Air enters a diving helmet from a valve outlet with a 7 mm bore and a male G1/2 thread, 12 mm long. This part screws on to it, quiets the air and spreads it so that some always sweeps the window, at whatever angle the thread tightens. It holds a felt disc, 21 mm across and 7 mm thick with a 5 mm hole, which needs open space on both sides. The outlet's axis runs parallel to the helmet's wall, 27 mm inside it, and the part must unscrew there by hand. The flow is 300 L/min, damp and salty. 200 are made a year.

Since the thread may stop at any angle, the outlets cannot be aimed. Twelve 3 mm jets go all round, one every 30°, and some face the window in every position.

The part is turned from polyethylene bar and drilled, which needs no mould and cannot corrode. It is 28 mm across and 30 mm long, so it turns 13 mm clear of the wall.

The bore steps down from the open end. The G1/2 thread is 15 mm deep; the outlet fills 12 mm and leaves a 3 mm room before the felt. The felt is squeezed into a 19.25 mm bore, 7 mm long, and rests on a shoulder. Behind it a 16 mm chamber, 5 mm long, feeds the jets.

The jets total 85 mm², over twice the valve's 38 mm² bore, so the air leaves slower: 5 L/s makes about 59 m/s.

CAD program (FreeCAD, mm):

```python
"""Distributor."""

import FreeCAD as App
import Part
from FreeCAD import Vector

EDGE = 0.5
OUTLET_PIPE = (20.96, 1.814)
DISTRIBUTOR_D, DISTRIBUTOR_L, DISTRIBUTOR_THREAD, PLENUM = 28, 30, 15, (16, 27)
JETS, JET_D, JET_Z, JET_L = 12, 3, 24.5, 8  # all round, so that some face the window wherever the thread stops
WOOL = (5, 21, 7)  # it lies on a shoulder, with a room before and behind it; its hole passes air when the wool is wet


def core(thread):
    """The drill for a thread."""
    d = thread[0] - thread[1]
    return round(d * 20) / 20 if d < 13 else round(d * 4) / 4


def bore(d, depth):
    return Part.makeCylinder(d / 2, depth)


distributor = Part.makeCylinder(DISTRIBUTOR_D / 2, DISTRIBUTOR_L)
bottom = [e for e in distributor.Edges if e.CenterOfMass.z < 0.001]
distributor = distributor.makeChamfer(EDGE, bottom)
top = [e for e in distributor.Edges if e.CenterOfMass.z > DISTRIBUTOR_L - 0.001]
distributor = distributor.makeChamfer(2, top)

distributor = distributor.cut(bore(OUTLET_PIPE[0], DISTRIBUTOR_THREAD))
distributor = distributor.cut(bore(core(OUTLET_PIPE), DISTRIBUTOR_THREAD + WOOL[2]))
distributor = distributor.cut(bore(*PLENUM))

jet = Part.makeCylinder(JET_D / 2, JET_L, Vector(DISTRIBUTOR_D / 2, 0, JET_Z), Vector(-1, 0, 0))
for k in range(JETS):
    distributor = distributor.cut(jet.rotated(Vector(0, 0, 0), Vector(0, 0, 1), 360 * k / JETS))

result = distributor
Part.show(result)
```
